Needed at 10,000 a year, this small wheel trails in the swivelling fork of a school robot's caster and rolls on smooth indoor floors. Its fixed steel axle is 4.5 mm across, the fork's cheeks are 13.6 mm apart, and the fork's roof is 12.8 mm above the axle. The floor lies 12.5 mm below the axle when the robot stands level, and the wheel must then clear it by 1 mm, but with the robot loaded at its edge it can carry 13 N while the fork swings round.

The floor and the 1 mm clearance fix the diameter at 23 mm, which also leaves 1.3 mm under the fork's roof. Polypropylene runs on a steel axle without a bush: even if only the middle 3 mm of the bore bears, 13 N over 4.5 × 3 mm is 1 MPa.

The hub is 13.2 mm long and keeps the wheel upright between the cheeks with 0.2 mm on each side. The tread is a little narrower, 12.5 mm, so only the hub can rub on the fork. The tread is crowned by 0.8 mm, so it touches near its middle and turns on the spot easily when the fork swings.

A solid wheel would sink and warp as it cools, so a 3 mm rim and an 8.6 mm hub are joined by a 2.6 mm web. The mould parts round the middle of the tread. The bore is 4.7 mm there and opens slightly toward both ends, so each half draws off freely.

CAD program (CadQuery, mm):

```python
"""Caster wheel."""

import cadquery as cq

RUN = 0.2
SHEET = 0.8
FORK_W = 15.2
CASTER_RIM, CASTER_WEB, CASTER_HUB, CASTER_CROWN = 3, 2.6, 8.6, 0.8
CASTER_D = 23
CASTER_W = 12.5
AXLE_D = 4.5

r, half, hub = CASTER_D / 2, CASTER_W / 2, FORK_W / 2 - SHEET - RUN
web, bore = CASTER_WEB / 2, (AXLE_D + RUN) / 2

side = [
    (r - CASTER_RIM, half),
    (r - CASTER_RIM - 0.3, web),
    (CASTER_HUB / 2 + 0.3, web),
    (CASTER_HUB / 2, hub),
    (bore + 0.4, hub),
    (bore + 0.1, hub - 0.3),
]
outline = (
    cq.Workplane()
    .moveTo(r - CASTER_CROWN, -half)
    .threePointArc((r, 0), (r - CASTER_CROWN, half))
    .polyline(side + [(bore, 0)] + [(x, -y) for x, y in reversed(side)], includeCurrent=True)
    .close()
)
section = (
    cq.Sketch()
    .face(outline.val())
    .vertices()
    .filter(lambda v: v.X > r - 1 or abs(abs(v.Y) - web) < 0.01)
    .fillet(1)
    .reset()
)
wheel = cq.Workplane("XZ").placeSketch(section).revolve(360, (0, 0, 0), (0, 1, 0))

result = wheel
```
